Closes the underside of a palm-sized robot car and carries the cell's minus contact. Users open it to change the cell. Datum: its joint with the motor housing, at the car's centre; z up, mm.

- Housing's lower face: 26.4 wide, 60 long overall. Screws, 2.2 × 8, at (9.8, ±7) and (-9.8, -7).
- Housing walls have open slots 4.2 wide at y ±19.5, under shaft bushes 4 across whose axes lie at z 6.5. Close them.
- Cell: 16.5 across, base at z -0.1; a longer type reaches z -1.6.
- Contact: a spring leaf 0.3 thick, lying at z -3.5, with three 1.9 holes at y 24.8 and x 2.5, -3 and -8.5. Its arm, 5 wide at the tip, presses the middle of the cell. A second arm, 3.8 wide, runs along x -9.2 and presses the contact bar, which is 3.6 × 0.8 and hangs at (-10.1, 5.7) down to z -1.4. Cell and contact bar push back with up to 8.5 N together.
- The floor is at z -12; leave at least 5 of clearance.
- Falls from 0.7 m must not crush the leaf.
- 5,000 a year.

A shallow ABS tray, 5 mm deep, leaves 7 mm to the floor. It is injection moulded and parts at the rim, with a 1.5 mm floor and 1.4 mm walls.

The leaf lies on the tray's floor over three 1.8 mm studs, whose ends are staked into 3 mm heads. That holds it without screws, and the cover lifts away with its contact in place.

In a fall the cell would drive the leaf flat. Two blocks, one each side of the arm, stop the cell at z -1.8. That is 0.2 mm below the longest cell, so they never touch it in normal use.

Four tongues rise 4.3 mm into the housing's slots. They close them to 0.2 mm below the bushes and locate the cover as it goes on.

The screw heads sink into bosses, clear of the ground. The cover closes only one way round, which keeps the contact under its bar. Turned end for end, two of its three screws would still find their holes, but the third one's boss would meet the bar and hold the cover 1.4 mm open.

The bosses are 6.4 mm across at the floor and 6.2 mm at the rim, which keeps them inside the tapered side walls. Feet of 6.6 mm would break through by 0.08 mm, a slight undercut in the mould.

CAD program (build123d, mm):

```python
"""Bottom cover. z = 0 is its rim.."""

import math
from build123d import *

DRAFT = 1
WALL = 1.4
TAP_CLEAR = 2.5
TAP_RECESS = 4.6
WHEEL_R = 18.5
AXLE_Y = 19.5
GEARBOX_UP = 11.5
GEARBOX_DOWN = 6.5
SHAFT_BUSH = 4
DECK_TOP, DECK_PLATE = 49, 1.6
DECK_Z = DECK_TOP - DECK_PLATE
HOUSING_Z = WHEEL_R + GEARBOX_UP
HOUSING_DOWN = GEARBOX_UP + GEARBOX_DOWN
CELL_L = 34.5
CELL_LONGEST = 36  # the bay also takes a cell with a protection board of its own
CELL_STOP_X, CELL_STOP_W, CELL_PLAY = 5.1, 1.4, 0.2
COVER_SCREW_X, COVER_SCREW_Y = 9.8, 7
COVER_SCREWS = [(COVER_SCREW_X, COVER_SCREW_Y), (COVER_SCREW_X, -COVER_SCREW_Y), (-COVER_SCREW_X, -COVER_SCREW_Y)]  # the fourth corner is left to the contact bar, which a boss would meet if the cover were turned round
COVER_Z = HOUSING_Z - HOUSING_DOWN
COVER_X, COVER_Y, COVER_DEEP, COVER_FLOOR = 13.2, 30, 5, 1.5
SHAFT_SLOT = 4.2
BUTTON_T = 1
CELL_Z = DECK_Z - BUTTON_T - CELL_L
CONTACT_Y = 21  # root of both arms
CONTACT_T = 0.3
CONTACT_HOLES = [(-3.8, y) for y in (2.5, -3, -8.5)]
STUD_D, STUD_HEAD_D, STUD_HEAD_H = 1.8, 3, 0.7
UP = (Align.CENTER, Align.CENTER, Align.MIN)
SIDES = (1, -1)


def lean(height, angle=DRAFT):
    return abs(height) * math.tan(math.radians(angle))


def corners(x, y):
    return [(x, y), (x, -y), (-x, -y), (-x, y)]


def block(x0, x1, y0, y1, z0, z1, mode=Mode.ADD):
    with Locations(((x0 + x1) / 2, (y0 + y1) / 2, (z0 + z1) / 2)):
        return Box(abs(x1 - x0), abs(y1 - y0), abs(z1 - z0), mode=mode)


def taper(d0, d1, z0, z1, mode=Mode.ADD):
    """A round post or hole along z: d0 at z0, d1 at z1."""
    low, high = (d0, d1) if z0 < z1 else (d1, d0)
    with Locations((0, 0, min(z0, z1))):
        if low == high:
            return Cylinder(low / 2, abs(z1 - z0), align=UP, mode=mode)
        return Cone(low / 2, high / 2, abs(z1 - z0), align=UP, mode=mode)


def post(d, z0, z1, draft=0.0):
    return taper(d, d - 2 * lean(z1 - z0, draft), z0, z1)


def bore(d, z0, z1, draft=0.0):
    """A hole of d at z0 that widens toward z1."""
    return taper(d, d + 2 * lean(z1 - z0, draft), z0, z1, Mode.SUBTRACT)


staked = True

floor = COVER_FLOOR - COVER_DEEP
with BuildPart() as cover:
    with BuildSketch():
        RectangleRounded(2 * COVER_X, 2 * COVER_Y, 2)
    extrude(amount=-COVER_DEEP, taper=3)
    chamfer(cover.edges().group_by(Axis.Z)[0], 0.5)
    with BuildSketch():
        RectangleRounded(2 * (COVER_X - WALL), 2 * (COVER_Y - WALL), 0.8)
    extrude(amount=floor, taper=3, mode=Mode.SUBTRACT)
    fillet(cover.edges().filter_by_position(Axis.Z, floor - 0.01, floor + 0.01), 0.4)
    for side in SIDES:  # these stop the cell in a fall, before the leaf yields
        block(side * CELL_STOP_X, side * (CELL_STOP_X + CELL_STOP_W), -3, 3, floor, CELL_Z + CELL_L - CELL_LONGEST - CELL_PLAY - COVER_Z)
    with BuildSketch():  # tongues that close the shaft slots and locate the cover
        with Locations(*corners(COVER_X - WALL / 2, AXLE_Y)):
            Rectangle(WALL - 0.1, SHAFT_SLOT)
    extrude(amount=GEARBOX_DOWN - SHAFT_BUSH / 2 - 0.2, taper=1.5)
    with Locations(*COVER_SCREWS):
        taper(6.4, 6.2, floor, 0)  # any wider, the foot would break through the tapered side wall
        bore(TAP_RECESS, -COVER_FLOOR, -COVER_DEEP, DRAFT)
        bore(TAP_CLEAR, -COVER_FLOOR, 0)
    with Locations(*[(y, CONTACT_Y - x, floor) for x, y in CONTACT_HOLES]):
        if staked:
            post(STUD_D, 0, CONTACT_T)
            post(STUD_HEAD_D, CONTACT_T, CONTACT_T + STUD_HEAD_H)
        else:
            post(STUD_D, 0, CONTACT_T + STUD_HEAD_H * (STUD_HEAD_D / STUD_D) ** 2)

result = cover.part
```
